Helium enters a carbon filter vessel near its floor and rises through the bed. We need the support that holds the bed off the floor.
- Datum: the steel floor's upper face, on the vessel's axis. The bore is 107.1 mm.
- A perforated disc lies at height 30 mm and carries felt and carbon. It is solid between radii 17 and 30 mm, and perforated inside and outside that band.
- The gas comes in through the side wall by a 10.1 mm hole, centred 17 mm up. It must reach all the disc's holes, the middle ones included.
- Load: a spring presses the bed down with 4.9 N/mm × 23 mm = 113 N. With 1 kg of bed that makes about 125 N.
- Dry helium at 20 bar, in a vessel that is welded shut.
- One per vessel, 300 vessels a year.

A piece of 50 × 2 mm steel tube, sawn to 30 mm, gives the height in one cut. Its rim meets the disc at radius 23 to 25 mm, on the solid band, so it covers no hole.

A plain tube would shut the disc's middle off from the gas. Four 10 mm holes, cross drilled at half height, open it. Together they have 314 mm², against 80 mm² at the inlet, so they hardly throttle the flow. They stand at 45° to the inlet, which therefore blows on plain wall and spreads round the tube before it goes in.

Strength does not decide the wall. At the holes 302 − 80 = 222 mm² remain, and 125 N gives 0.6 MPa. S235 can be welded to the floor, which keeps the spacer central while the vessel is filled. It stays bare, since dry helium does not rust it.

CAD program (CadQuery, mm):

```python
"""Bed spacer."""

import cadquery as cq

PLENUM_H = 30

BED_SPACER_D, BED_SPACER_WALL, BED_SPACER_HOLE = 50, 2, 10

spacer = (
    cq.Workplane("XY")
    .circle(BED_SPACER_D / 2)
    .circle(BED_SPACER_D / 2 - BED_SPACER_WALL)
    .extrude(PLENUM_H)
)

bore = (
    cq.Workplane("YZ", origin=(0, 0, PLENUM_H / 2))
    .circle(BED_SPACER_HOLE / 2)
    .extrude(BED_SPACER_D, both=True)
)
for angle in (45, 135):  # gas reaches the middle of the bed too
    spacer = spacer.cut(bore.rotate((0, 0, 0), (0, 0, 1), angle))

result = spacer
```
